- Handle for a wide drawer in a living-room cabinet; two on each drawer, four on each cabinet, 12,000 a year.
- Sits on the flat outer face of a drawer front 16 mm thick.
- Held from inside by a countersunk 4 x 35 wood screw, square to the front, its head flush with the inner face.
- One hand on one knob may have to open the loaded drawer alone: 30 N straight out.
- Fingers need a hold behind the head, without sharp edges.
- May stand out up to 60 mm from the front.
- To match real-wood furniture, and to take knocks.

A round handle with its grip behind the head is a natural turned part, so I turn it from oak rod, with the grain along the axis. The blade that parts it off also shapes the slightly domed end. Then it is lacquered.

It is 24 mm long. The neck is 15 mm across at the seat and flares in a hollow curve to a 24 mm head, which leaves a 4.5 mm lip all round for the fingers. The rim is rounded by 1.5 mm.

The screw comes 19 mm out of the drawer front. Its pilot is 2.8 mm across and 20 deep, so the knob pulls down onto its flat seat before the tip touches. About 5.5 mm of wood surrounds the thread at the neck. The screw holds in end grain, the weaker way, but 30 N over some 15 mm of 4 mm thread is only 0.16 MPa.

The model, in FreeCAD:

```python
"""Knob. The seat lies on z = 0, the head toward -z."""

import FreeCAD as App
import Part
from FreeCAD import Vector

KNOB_L, KNOB_BASE, KNOB_WAIST, KNOB_HEAD = 24, 15, 17, 24
KNOB_RIM, KNOB_DOME, KNOB_EASE = 3, 1, 1.5
KNOB_PILOT_DEPTH = 20
LONG_PILOT = 2.8

neck, rim = KNOB_L - KNOB_DOME - KNOB_RIM, Vector(KNOB_HEAD / 2, 0, KNOB_DOME - KNOB_L)

# The dome is a sphere centred on the axis, through the rim and the tip
dome_r = (rim.x**2 + KNOB_DOME**2) / (2 * KNOB_DOME)
dome_mid = Vector(rim.x / 2, 0, dome_r - KNOB_L - (dome_r**2 - (rim.x / 2) ** 2) ** 0.5)

tip = Vector(0, 0, -KNOB_L)
seat = Vector(0, 0, 0)
base = Vector(KNOB_BASE / 2, 0, 0)
waist = Vector(KNOB_WAIST / 2, 0, -neck / 2)
head = Vector(KNOB_HEAD / 2, 0, -neck)

profile = Part.Wire([
    Part.LineSegment(tip, seat).toShape(),
    Part.LineSegment(seat, base).toShape(),
    Part.Arc(base, waist, head).toShape(),
    Part.LineSegment(head, rim).toShape(),
    Part.Arc(rim, dome_mid, tip).toShape(),
])
knob = Part.Face(profile).revolve(Vector(0, 0, 0), Vector(0, 0, 1), 360)

rim_edges = [e for e in knob.Edges if all(abs(v.Z - rim.z) < 1e-5 for v in e.Vertexes)]
knob = knob.makeFillet(KNOB_EASE, rim_edges)

pilot = Part.makeCylinder(LONG_PILOT / 2, KNOB_PILOT_DEPTH, Vector(0, 0, -KNOB_PILOT_DEPTH))
knob = knob.cut(pilot)

result = knob
Part.show(result)
```
